We mount a flat data terminal on the lid of an equipment case, out in the open on a vehicle. It works by radio through its top. It needs a cover against sun, rain and knocks from branches.

Heights count from the terminal's underside, the rest from its centre. The terminal is 310 x 180 mm with 15 mm corners and 45.7 mm high, and its top has four M5 threads at ±130 and ±70 mm. It stands on a gasket, so the case's lid lies 1.7 mm below zero. Water that gets under the cover has to run out again, and there should be some air round the terminal's sides because it gives off 30 W. It must come off with one tool.

Quantity: 50 a year, and there's no budget for an injection mould.

Radio has to pass, so metal is out. ASA lets it through and keeps its strength and colour in sunlight. Thermoforming suits 50 a year, since it needs only one simple, one-sided mould.

The cover is an open box with a 2.3 mm wall. It is 48 mm high, so its ceiling rests on the terminal's top and the screws don't bend it. Four 5.5 mm holes match the threads there.

The footprint is about 365 x 229 mm at the rim. The sides lean in by 16 degrees, more than the forming needs, so the cover leaves its mould easily. Near the top there are still about 12 mm beside the terminal's ends and 9 mm along its long sides for air. The upper edge is rounded to 6 mm and the upright corners from about 22 mm at the rim to 8 mm near the top, which limits how much the sheet thins there.

The rim is trimmed 1 mm above the terminal's underside. That leaves a gap of at least 2.7 mm over the lid, all the way round, for water to drain. Along one long side the rim stands over the lid's rounded edge: there the gap grows to about 10 mm, and the cover's two corners reach about 7 mm past the lid.

The model, in CadQuery:

```python
"""Terminal cover."""

import math
import cadquery as cq


def cos(degrees):
    return math.cos(math.radians(degrees))


def tan(degrees):
    return math.tan(math.radians(degrees))


CLEAR = {3: 3.4, 4: 4.5, 5: 5.5, 6: 6.6, 8: 9, 10: 11, 12: 13.5, 20: 20.5}  # clearance holes by thread
COVER = (366, 230, 48)
COVER_DRAFT = 16
COVER_WALL = 2.3
COVER_SCREWS, COVER_DRAIN = [(x, y) for x in (-130, 130) for y in (-70, 70)], 1  # the rim stands just off the lid


def cover_form(wall, below=0):
    """The terminal cover's body, that far inside its outer face."""
    w, d, h = COVER
    flare = 2 * below * tan(COVER_DRAFT) - 2 * wall / cos(COVER_DRAFT)
    profile = cq.Sketch().rect(w + flare, d + flare).vertices().fillet(22 + flare / 2).reset()
    return (
        cq.Workplane("XY", origin=(0, 0, -below))
        .placeSketch(profile)
        .extrude(h - wall + below, taper=COVER_DRAFT)
        .faces(">Z")
        .edges()
        .fillet(6 - wall)
    )


outer, inner = cover_form(0), cover_form(COVER_WALL, 1)
cover = (
    outer.cut(inner)
    .copyWorkplane(cq.Workplane("XY", origin=(0, 0, COVER_DRAIN)))
    .split(keepTop=True)
    .copyWorkplane(cq.Workplane("XY", origin=(0, 0, COVER[2])))
    .pushPoints(COVER_SCREWS)
    .hole(CLEAR[5])
)

result = cover
```
